- Closes one side of a belt-pulley housing and carries one end of the pulley shaft. Needed: 500 a year.
- Datum: the face that seats on the housing, and the shaft's axis.
- Housing: 115 mm square outside with a 97 mm bore; M6 threads at ±50, ±50 mm.
- Bearing: 6205, 52 mm across and 15 mm wide. A shaft shoulder places it from 10 mm inside the seat to 5 mm outside it. Its outer ring must be free to slide 0.3 mm outward.
- Opening: takes a seal or a blanking cap, 35 mm across and up to 6 mm wide. A 20 mm journal may pass through.
- Outside: a coupling 60 mm across turns from 16 mm off the seat. Screw heads must not stand proud.
- Load: about 500 N across the shaft.
- Dust must stay out.

The cover has to centre the bearing on the housing's bore, so spigot and bearing seat belong to one piece, milled from 6061. The spigot is 96.95 mm across and 10 mm long. The 52 mm seat is 15.3 mm deep, which gives the outer ring its 0.3 mm of float. Under 500 N the seat sees 500 / (52 x 15) = 0.6 MPa.

Outside the seat the plate is 12 mm thick, 4 mm short of the coupling. That depth holds the bearing's end, a short relief and a 35 mm bore, 6 mm deep, for seal or cap. One cover thus serves open and closed ends.

The corners step down 7 mm, so the 6 mm screw heads lie below the face with 5 mm of metal under them. A ring-shaped pocket round the bearing boss removes about 118 g. It leaves 6.5 mm of wall round the bearing and 4 mm in the spigot's rim.

The model, in OpenSCAD:

```openscad
// Side cover.

$fn = 192;

LEAD_IN = 0.5;
PILOT_PLAY = 0.05;

BEARING_6205 = [25, 33.6, 52, 15];
BOX = 115;
BOX_BORE = 97;
BOX_EDGE = 4;
CORNER = 50;
COVER_T = 12;
SPIGOT = 10;
NOTCH_R = 6.5;
NOTCH_DEPTH = 7;
CAP_D = 35;
CAP_DEPTH = 6;
RELIEF_D = 45;
END_FLOAT = 0.3;  // the 6205's outer ring slides in its cover and stays so far off the floor
SEAT_DEPTH = BEARING_6205[3] + END_FLOAT;
RING_D = 77;  // the pocket round the bearing's boss
RING_W = 12;
RING_DEPTH = 15;
SCREW_CLEARANCE = 6.6;  // M6

eps = 0.01;

// A hole down from z = 0, with a lead-in at its mouth.
module bore(d, depth) {
    translate([0, 0, -depth])
        cylinder(h = depth + eps, d = d);
    translate([0, 0, -LEAD_IN])
        cylinder(h = LEAD_IN + eps, r1 = d / 2, r2 = d / 2 + LEAD_IN + eps);
}

module housing_section() {
    hull() {
        square([BOX, BOX - 2 * BOX_EDGE], center = true);
        square([BOX - 2 * BOX_EDGE, BOX], center = true);
    }
}

module spigot() {
    r = (BOX_BORE - PILOT_PLAY) / 2;
    rotate_extrude()
        polygon([
            [0, -SPIGOT],
            [r - LEAD_IN, -SPIGOT],
            [r, LEAD_IN - SPIGOT],
            [r, eps],
            [0, eps]
        ]);
}

module notch() {
    translate([CORNER, CORNER, COVER_T - NOTCH_DEPTH])
        linear_extrude(NOTCH_DEPTH + eps)
            offset(r = NOTCH_R)
                square(BOX - CORNER);
}

module ring_pocket() {
    translate([0, 0, -SPIGOT - eps])
        linear_extrude(RING_DEPTH + eps)
            difference() {
                circle(d = RING_D + RING_W);
                circle(d = RING_D - RING_W);
            }
}

difference() {
    union() {
        linear_extrude(COVER_T)
            housing_section();
        spigot();
    }

    for (a = [0 : 90 : 270])
        rotate([0, 0, a]) {
            notch();
            translate([CORNER, CORNER, -eps])
                cylinder(h = COVER_T - NOTCH_DEPTH + 2 * eps, d = SCREW_CLEARANCE);
        }

    ring_pocket();

    // bearing seat, relief behind it and cap bore
    translate([0, 0, -SPIGOT])
        mirror([0, 0, 1])
            bore(BEARING_6205[2], SEAT_DEPTH);
    translate([0, 0, SEAT_DEPTH - SPIGOT - eps])
        cylinder(h = 1 - END_FLOAT + eps, d = RELIEF_D);
    translate([0, 0, COVER_T])
        bore(CAP_D, CAP_DEPTH + eps);
}
```
